Please design the small carrier that holds an angle sensor's magnet on the end of a steel servo shaft. Measure from the shaft's end face, outward.

The shaft has a centred hole, 2 mm across and 3.2 mm deep. A fixed bearing ring starts 0.3 mm behind the end face and surrounds the 4 mm shaft. The magnet is a disc, 4 mm across and 2 mm thick, magnetised across its diameter. The sensor chip's face lies 4.9 mm out, and it needs 1.4 mm of air to the magnet. The steel shaft must not draw the field away.

The carrier turns at up to 85 rpm and bears no load but its own weight. It is fitted from the sensor's side after the shaft is in place. Expect up to 70 °C. Volume is 5,000 a year.

The carrier must be non-magnetic and true to the shaft, so I turn it from C360 brass, which also cuts quickly.

The length follows from the sensor: 4.9 − 1.4 = 3.5 mm from shaft face to magnet face. The magnet takes 2 mm of that, so 1.5 mm of brass separates it from the steel.

The body is 5.6 mm across, with a 4.1 mm pocket, which leaves a 0.75 mm rim. It seats on the shaft's end face, so it stays 0.3 mm clear of the bearing.

A spigot 1.97 mm across and 2.4 mm long enters the shaft's hole. The 0.03 mm of play is room for adhesive, and the hole is 0.8 mm deeper, so the spigot never bottoms before the face seats. Glue is enough for both joints, since nothing loads them. Spigot and pocket have chamfered entries.

CAD program (FreeCAD, mm):

```python
"""Magnet holder. Its brass floor keeps the magnet 1.5 mm off the steel shaft, which then draws away little of the field.

z = 0 is the magnet's face, towards the sensor; the shaft's end face lies at z = 3.5, and the spigot points up from there.
REAR, REAR_SEAM, DECK, WELL_TOP, SHAFT_START, BOARD_Z, LEDGE and MAGNET_Z are places in the servo, measured from the middle of its case.
"""

import FreeCAD as App
import Part
from FreeCAD import Vector

CASE_DEPTH = 40
REAR = -CASE_DEPTH / 2
REAR_SEAM = REAR + 7.5
LEAD_IN = 0.3
DECK_BEARING = (4, 12, 4)
DECK = 3.7
WELL_TOP = DECK - DECK_BEARING[2]
SHAFT_START = WELL_TOP - LEAD_IN
HOLDER = 5.6
HOLDER_SPIGOT = 2
HOLDER_SPIGOT_LENGTH = 2.4
HOLDER_PLAY = 0.03
MAGNET, MAGNET_THICK, MAGNET_PLAY = 4, 2, 0.1
SOCKET_HEIGHT = 4.8
WINDOW_PLAY = 0.2
WINDOW_DEPTH = SOCKET_HEIGHT + 2 * WINDOW_PLAY
BOARD_THICK = 1.2
BOARD_Z = REAR_SEAM + WINDOW_DEPTH - WINDOW_PLAY
LEDGE = BOARD_Z + BOARD_THICK
ENCODER_HEIGHT, AIR_GAP = 0.8, 1.4  # the gap keeps the field within the chip's 20 to 100 mT
MAGNET_Z = LEDGE + ENCODER_HEIGHT + AIR_GAP


def rim(part, z, diameter, x=0, y=0):
    """The circular edges of that diameter at that height."""
    return [e for e in part.Edges if isinstance(e.Curve, Part.Circle) and abs(2 * e.Curve.Radius - diameter) < 1e-4 and (e.Curve.Center - Vector(x, y, z)).Length < 1e-4]


length, spigot = SHAFT_START - MAGNET_Z, HOLDER_SPIGOT - HOLDER_PLAY
holder = Part.makeCylinder(HOLDER / 2, length)
holder = holder.fuse(Part.makeCylinder(spigot / 2, length + HOLDER_SPIGOT_LENGTH)).removeSplitter()
holder = holder.cut(Part.makeCylinder((MAGNET + MAGNET_PLAY) / 2, MAGNET_THICK))
holder = holder.makeChamfer(LEAD_IN, rim(holder, length + HOLDER_SPIGOT_LENGTH, spigot) + rim(holder, 0, MAGNET + MAGNET_PLAY))

result = holder
Part.show(result)
```
